Please design the chassis of a small tracked toy tank that children screw together. 20,000 a year.

Datum: middle of the chassis, x to the rear, y to the right. Everything but the battery holder is held by 2.3 mm tapping screws on a 5 mm grid, with columns at x = ±2.5, ±7.5 and so on, and rows at y = 0, ±5 and so on.
- From above, motor clamps: x −42.5 and −37.5 at y −15 and −40; x −37.5 and −32.5 at y 15 and 40.
- From above, receiver: x −2.5 and 32.5, y −5.
- From below, axle brackets: x −22.5, −17.5, 62.5 and 67.5, y ±25 and ±40.

The gearboxes stand on top from x = −65. Tape for the battery holder covers x 37.5 to 69.5. The tracks run past at y = ±44.5.

Each rear axle pulls with up to 8.5 N, 6 mm below the underside. Children add their own parts anywhere on the grid. Keep it near 35 g. Dry indoor use; our moulds have no slides.

The screws need something to bite in at any grid point, so I make the whole chassis one moulded ABS plate with a hole at nearly every point. Holes of 1.8 mm are pilots for the 2.3 mm screws, and no nuts are needed.

The thickness is 3 mm. At a thread pitch of 0.8 mm that gives almost four turns of thread. The openings bring the weight to about 32 g.

The length of 140 mm carries the gearboxes at the front and ends 0.5 mm behind the tape. The width of 85 mm takes the screw rows at ±40 and stays 2 mm clear of each track.

The star-shaped holes have their four inner corners on the same 1.8 mm circle, so a screw holds there too; two of the clamp screws use them. There are also two lengthwise slots, five square windows and one larger window. Every opening runs straight through, so a mould that opens one way forms them all.

CAD program (CadQuery, mm):

```python
"""Plate."""

import math
import cadquery as cq

GRID = 5
COLUMNS, ROWS = 28, 17
PLATE_L, PLATE_W, PLATE_T, PLATE_CORNER = COLUMNS * GRID, ROWS * GRID, 3, 1.5
PLATE_HOLE = 1.8                              # pilot for the 2.3 tapping screws
STAR_PITCH, STAR_TIP = 3 * GRID, 1.6
SLOT_X, SLOT_L = 50, 7 * GRID                 # middle and length of the two slots on the centre line
WINDOW, WINDOW_Y, WINDOW_XS = 5.6, 22.5, (-7.5, 7.5, 22.5, 37.5, 52.5)
HATCH_AT, HATCH_L, HATCH_W = (22.5, -14), 14, 8.5


def polar(radius, degrees):
    return radius * math.cos(math.radians(degrees)), radius * math.sin(math.radians(degrees))


def plate_pattern():
    """Places of the round holes and of the star holes."""
    def free(x, y):
        slot = y == 0 and abs(abs(x) - SLOT_X) <= SLOT_L / 2
        window = x in WINDOW_XS and abs(y - WINDOW_Y) < GRID
        hatch = abs(x - HATCH_AT[0]) < HATCH_L / 2 and abs(y - HATCH_AT[1]) < (HATCH_W + GRID) / 2
        return not (slot or window or hatch)

    def lattice(pitch, nx, ny):
        return [((i - (nx - 1) / 2) * pitch, (j - (ny - 1) / 2) * pitch) for i in range(nx) for j in range(ny)]

    stars = lattice(STAR_PITCH, 10, 5) + lattice(STAR_PITCH, 9, 6)
    return [p for p in lattice(GRID, COLUMNS, ROWS) if p not in stars and free(*p)], [p for p in stars if free(*p)]


rounds, stars = plate_pattern()
star = cq.Wire.makePolygon(
    [cq.Vector(*polar(PLATE_HOLE / 2 if k % 2 else STAR_TIP, 45 * k)) for k in range(8)], close=True
)

plate = (
    cq.Workplane("XY")
    .rect(PLATE_L - 2 * PLATE_CORNER, PLATE_W - 2 * PLATE_CORNER)
    .offset2D(PLATE_CORNER)
    .pushPoints([(-SLOT_X, 0), (SLOT_X, 0)])
    .slot2D(SLOT_L + PLATE_HOLE, PLATE_HOLE)
    .pushPoints([(x, WINDOW_Y) for x in WINDOW_XS])
    .rect(WINDOW, WINDOW)
    .pushPoints([HATCH_AT])
    .rect(HATCH_L, HATCH_W)
    .pushPoints(rounds)
    .circle(PLATE_HOLE / 2)
    .pushPoints(stars)
    .eachpoint(lambda loc: star.moved(loc))
    .extrude(PLATE_T)
)

result = plate
```
